This shaft carries the load of a gear joint: 157 N m at peak, 3,700 N along it, and 2,230 N across it 67 mm ahead of the bearing's front face, the datum. Behind the datum come a bearing of 50 mm bore, 13 wide, and an M48 x 1.5 nut, 7 thick. At 20 mm behind, a thin gear cup with a Ø20 bore is held by eight M6 on Ø30, in two arcs with 42° steps, and two Ø4 dowels on Ø32. Ahead, a seal for Ø55 spans 23.5 to 31.5 mm, and an index disc takes four M4 on Ø45 at 35.5 mm. The tool needs 40 mm of Ø25 h6, an 8 x 7 key and an M10 thread in the end. 100 a year.

Tool seat, seal track, bearing seat and cup seat must share one axis, so they are one piece of 42CrMo4, 115 mm long, ground between 60° centres in both ends. The Ø55 seal track is induction-hardened.

The tool seat is Ø25 x 46.5. Counting only the Ø21 left under the keyway, less the M10 hole, the peak torque gives about 90 MPa of shear. The 36 mm key bears on 28 x 3.3 mm of the shaft, at 12.6 kN / 92 mm² = 137 MPa.

A Ø58 shoulder takes the bearing. Its seat ends 1.5 mm inside the ring, so the nut clamps the ring and not the shaft. Between shoulder and seal track the hub is turned down to Ø44. The cup centres on a spigot 5 mm long; its M6 threads are 12 mm deep, and the dowels stand in the gaps between the two arcs. A Ø14 well runs in from this end, and its mouth is the rear centre.

CAD program (CadQuery, mm):

```python
"""Output shaft."""

import math
import cadquery as cq

BREAK = 0.3
EDGE = 0.5
ROOT_R = 0.5
SHAFT_PLAY = 0.02
KEY_GRIP = 0.02  # P9 keyways in the shafts
DRILL_POINT = 140
CENTRE_ANGLE = 60
PITCH = {4: 0.7, 5: 0.8, 6: 1, 8: 1.25, 10: 1.5}
TAP_DRILL = {4: 3.3, 5: 4.2, 6: 5, 8: 6.8, 10: 8.5}
DRILL_PAST = 2.5  # pitches of drilled hole under a blind thread
DOWEL_D = 4
DOWEL_L = 8
DOWEL_ROOM = 0.5
REAM_STOCK = 0.2
REAM_SHORT = 0.7
PLATE_T = 12
FLANGE_T = 10
BOSS_H = 6
ADAPTER_T = FLANGE_T + BOSS_H
CROSS_BORE = 50
CROSS_W = 13
CROSS_SUNK = 2
CROSS_PLAY = 0.015  # the preloaded bearing takes a g5 seat
CROSS_SHOULDER_IN = 58
NUT_M = 48
SHAFT_D, SHAFT_L, SHAFT_CHAMFER, SHAFT_ROOT_R = 25, 46.5, 1.2, 0.8
SHAFT_COLLAR_D, SHAFT_COLLAR_L = 35, 4
NECK_D, NECK_L = 33, 4
HUB_D, HUB_PROUD, HUB_CHAMFER = 55, 5.5, 0.8
HUB_M, HUB_HOLES, HUB_PCD, HUB_ANGLE, HUB_THREAD, HUB_SINK_D = 4, 4, 45, -10, 8, 4.8
END_M, END_THREAD, CENTRE_D = 10, 22, 14.5  # DIN 332-D centre, 60 degrees
SHOULDER_L, UNDERCUT_D, UNDERCUT_L = 4, 44, 16  # the hub is turned down between the bearing's shoulder and the seal's track
RELIEF_D, RELIEF_W, SEAT_SHORT = 45.6, 2.5, 1.5  # the seat ends inside the bearing, so that the nut clamps the ring
CUP_SEAT = 20  # from the bearing's shoulder to the cup
CUP_SPIGOT_L, WELL_D, WELL_DEPTH, WELL_CENTRE_D = 5, 14, 65, 17  # the well's mouth is the second centre
OUT_KEY_W = 8
OUT_KEY_L = 36
OUT_KEY_DEPTH = 4
OUT_KEY_ANGLE = 270
CUP_PILOT_D = 20
CUP_M, CUP_SCREWS, CUP_PCD, CUP_STEP, CUP_THREAD = 6, 8, 30, 42, 12
CUP_DOWEL_PCD = 32
CUP_DOWEL_PROUD = 2.8
X_FLANGE = -PLATE_T - ADAPTER_T
X_CROSS = X_FLANGE - CROSS_SUNK
HUB_Z = HUB_PROUD - X_CROSS
COLLAR_Z = HUB_Z + NECK_L + SHAFT_COLLAR_L
TIP_Z = COLLAR_Z + SHAFT_L
OUT_KEY_Z = COLLAR_Z + SHAFT_L / 2
SEAT_END_Z = -CROSS_W + SEAT_SHORT
TAIL_Z = -CUP_SEAT - CUP_SPIGOT_L


def C(size):
    """A chamfered corner of a turned outline."""
    return "chamfer", size


def R(size):
    """A rounded corner of a turned outline."""
    return "radius", size


def turned(corners):
    """A turned piece, from the corners of its half section: (diameter, z), with C() or R() where the corner is broken."""
    outline = [(d / 2, z) for d, z, *_ in corners]
    body = cq.Workplane("XZ").polyline(outline).close().revolve(360, (0, 0, 0), (0, 1, 0))
    for d, z, (kind, size) in [c for c in corners if len(c) > 2]:
        rim = body.edges("%CIRCLE").filter(
            lambda e: abs(e.radius() - d / 2) < 1e-3 and abs(e.Center().z - z) < 1e-3
        )
        body = rim.chamfer(size) if kind == "chamfer" else rim.fillet(size)
    return body


def centre_hole(mouth):
    """The room of a 60 degree centre, from z = 0 down."""
    return turned([(0, 0), (mouth, 0), (0, -mouth / 2 / math.tan(math.radians(CENTRE_ANGLE / 2)))])


def point_length(d, point=DRILL_POINT):
    return d / 2 / math.tan(math.radians(point / 2))


def drilled_depth(m, thread):
    return thread + DRILL_PAST * PITCH[m]


def drilled(d, depth, mouth=(), point=DRILL_POINT):
    """The room of a blind hole from z = 0 down, with the drill's point; mouth: the corners of its wider part."""
    return turned([(0, 0), *(mouth or [(d, 0)]), (d, -depth), (0, -depth - point_length(d, point))])


def tapped(m, thread, sink_d=None):
    """The room of a tapped hole, with a 90 degree countersink if sink_d is given."""
    top = [(sink_d, 0), (m, -(sink_d - m) / 2)] if sink_d else [(m, 0)]
    return drilled(TAP_DRILL[m], drilled_depth(m, thread), [*top, (m, -thread), (TAP_DRILL[m], -thread)])


def reamed(depth, d=DOWEL_D):
    return drilled(d - REAM_STOCK, depth + REAM_SHORT, [(d, 0), (d, -depth), (d - REAM_STOCK, -depth)])


def circle_of(pcd, count, start=0):
    """The places of a hole circle."""
    return [polar(pcd / 2, start + 360 * k / count) for k in range(count)]


def polar(r, angle):
    return r * math.cos(math.radians(angle)), r * math.sin(math.radians(angle))


def facing(z, way=1):
    """The workplane across the axis at z, looking toward the output (1) or the input (-1)."""
    return cq.Workplane(cq.Plane((0, 0, z), (1, 0, 0), (0, 0, way)))


def cut_at(body, workplane, places, room):
    """The body with the room of a hole cut at each place of the workplane."""
    tool = room.val()
    return body.copyWorkplane(workplane).pushPoints(places).cutEach(lambda loc: tool.moved(loc), True)


def on_side(d, z, angle=0):
    """The workplane that touches a cylinder at that angle, its x along the axis."""
    return cq.Workplane(cq.Plane((*polar(d / 2, angle), z), (0, 0, 1), (*polar(1, angle), 0)))


NUT_CHAMFER = 1
CROSS_SEAT_D = CROSS_BORE - CROSS_PLAY
OUTPUT_FRONT = [
    (SHAFT_D, TIP_Z, C(SHAFT_CHAMFER)),
    (SHAFT_D, COLLAR_Z, R(SHAFT_ROOT_R)),
    (SHAFT_COLLAR_D, COLLAR_Z, C(BREAK)),
    (SHAFT_COLLAR_D, HUB_Z + NECK_L),
    (NECK_D, HUB_Z + NECK_L),
    (NECK_D, HUB_Z),
    (HUB_D, HUB_Z, C(HUB_CHAMFER)),
    (HUB_D, SHOULDER_L + UNDERCUT_L),
    (UNDERCUT_D, SHOULDER_L + UNDERCUT_L),
    (UNDERCUT_D, SHOULDER_L),
    (CROSS_SHOULDER_IN, SHOULDER_L, C(BREAK)),
]
OUTPUT_REAR = [
    (CUP_PILOT_D - SHAFT_PLAY, TAIL_Z, C(EDGE)),
    (CUP_PILOT_D - SHAFT_PLAY, -CUP_SEAT, R(ROOT_R)),
    (NUT_M, -CUP_SEAT, C(NUT_CHAMFER)),
    (NUT_M, SEAT_END_Z - RELIEF_W),
    (RELIEF_D, SEAT_END_Z - RELIEF_W),
    (RELIEF_D, SEAT_END_Z),
    (CROSS_SEAT_D, SEAT_END_Z, C(EDGE)),
    (CROSS_SEAT_D, 0, R(ROOT_R)),
    (CROSS_SHOULDER_IN, 0, C(BREAK)),
]
HUB_HOLE_PLACES = circle_of(HUB_PCD, HUB_HOLES, HUB_ANGLE)
CUP_HOLES = [polar(CUP_PCD / 2, middle + CUP_STEP * (k + 0.5 - CUP_SCREWS / 4)) for middle in (0, 180) for k in range(CUP_SCREWS // 2)]
CUP_DOWELS = circle_of(CUP_DOWEL_PCD, 2, 90)
CUP_DOWEL_DEPTH = DOWEL_L - CUP_DOWEL_PROUD + DOWEL_ROOM

shaft = turned([(0, TIP_Z)] + OUTPUT_FRONT + OUTPUT_REAR[::-1] + [(0, TAIL_Z)])
for room in (centre_hole(CENTRE_D), tapped(END_M, END_THREAD)):
    shaft = cut_at(shaft, facing(TIP_Z), [(0, 0)], room)
for room in (centre_hole(WELL_CENTRE_D), drilled(WELL_D, WELL_DEPTH)):
    shaft = cut_at(shaft, facing(TAIL_Z, -1), [(0, 0)], room)
shaft = cut_at(shaft, facing(HUB_Z), HUB_HOLE_PLACES, tapped(HUB_M, HUB_THREAD, HUB_SINK_D))
shaft = cut_at(shaft, facing(-CUP_SEAT, -1), CUP_HOLES, tapped(CUP_M, CUP_THREAD))
shaft = cut_at(shaft, facing(-CUP_SEAT, -1), CUP_DOWELS, reamed(CUP_DOWEL_DEPTH))
shaft = (
    shaft.copyWorkplane(on_side(SHAFT_D, OUT_KEY_Z, OUT_KEY_ANGLE))
    .slot2D(OUT_KEY_L, OUT_KEY_W - KEY_GRIP)
    .cutBlind(-OUT_KEY_DEPTH)
)

result = shaft
```
